- Keeps water out where a 5.7 mm round cable enters the tail of a solar plug, to IP68.
- Datum: the joint where the housing's flat tail meets a plastic clamping ring.
- Ahead of the joint, the housing has a tapered seat, 9.4 mm in diameter at the mouth and 8.6 mm at 7 mm deep. It ends in a step to a 7.4 mm hole.
- Behind the joint, the ring's bore narrows from 8.2 to 7.8 mm over 5 mm, then closes in sharply to claws that grip the cable.
- A nut drives the ring forward until it meets the housing. Nothing may get caught between the two.
- The claws take the cable's pull, so the sleeve only has to seal.
- It lives outdoors for the module's life at -40 to 85 °C.
- We need 1,000,000 a year.

Rubber hardly changes volume, so a sleeve that is squeezed needs somewhere to go. That decides the shape.

The 5.3 mm bore is 0.4 mm under the cable. The head bears hardest on its seat from 2.5 to 4.5 mm deep, where it is 0.4 mm over the seat's diameter. Together these squeeze the wall from 2.1 to 1.7 mm, about a fifth. The head is 4.5 mm long in a 7 mm seat and fills 78% of the space round the cable, so it can lengthen inward.

At the joint the head is only 9.0 mm across, about 9.2 mm once stretched over the cable, in a 9.4 mm mouth, which keeps it from being nipped as the ring closes. The tail runs 5 mm back into the ring and is 0.4 mm over its bore, so it presses on the cable there too.

EPDM withstands weather and stays elastic in the cold. The sleeve is compression-moulded and parted at the shoulder, so no flash crosses the sealing band. The head widens by only 0.26 mm a side beyond that line and strips from the mould.

The model, in FreeCAD:

```python
"""Gland sleeve. Drawn free; the pinch ring drives it into its tapered seat and closes round its tail, which squeezes the wall by a fifth.

It is fitted with a film of silicone oil; its shoulder is narrower than the seat's mouth, so that the ring doesn't nip it."""

import FreeCAD as App
import Part
from FreeCAD import Vector

CABLE_D = 5.7
GLAND_D = 9.4
GLAND_NOSE = (4.3, 7)
PINCH_BORE = 8.2
PINCH_L = 8
PINCH_CONE = [(5, -5), (3.9, -PINCH_L)]
SQUEEZE = 0.2  # of the sleeve's wall, both at the cable and at the seat
SEAL_BAND = (2.5, 4.5)  # where the sleeve bears on its seat; the rest of the seat is room for it to lengthen


def turned(profile):
    """A round body from its (radius, z) outline."""
    points = [Vector(r, 0, z) for r, z in profile]
    face = Part.Face(Part.makePolygon(points + points[:1]))
    return face.revolve(Vector(0, 0, 0), Vector(0, 0, 1), 360)


bore, tail = CABLE_D / 2 - SQUEEZE, PINCH_CONE[0][1]
taper = (GLAND_D / 2 - GLAND_NOSE[0]) / GLAND_NOSE[1]

result = turned([(bore, tail), (PINCH_BORE / 2, tail), (PINCH_BORE / 2 + SQUEEZE, 0), (GLAND_D / 2 - SQUEEZE, 0),
               *[(GLAND_D / 2 + SQUEEZE - taper * z, z) for z in SEAL_BAND], (bore, SEAL_BAND[1])])
Part.show(result)
```
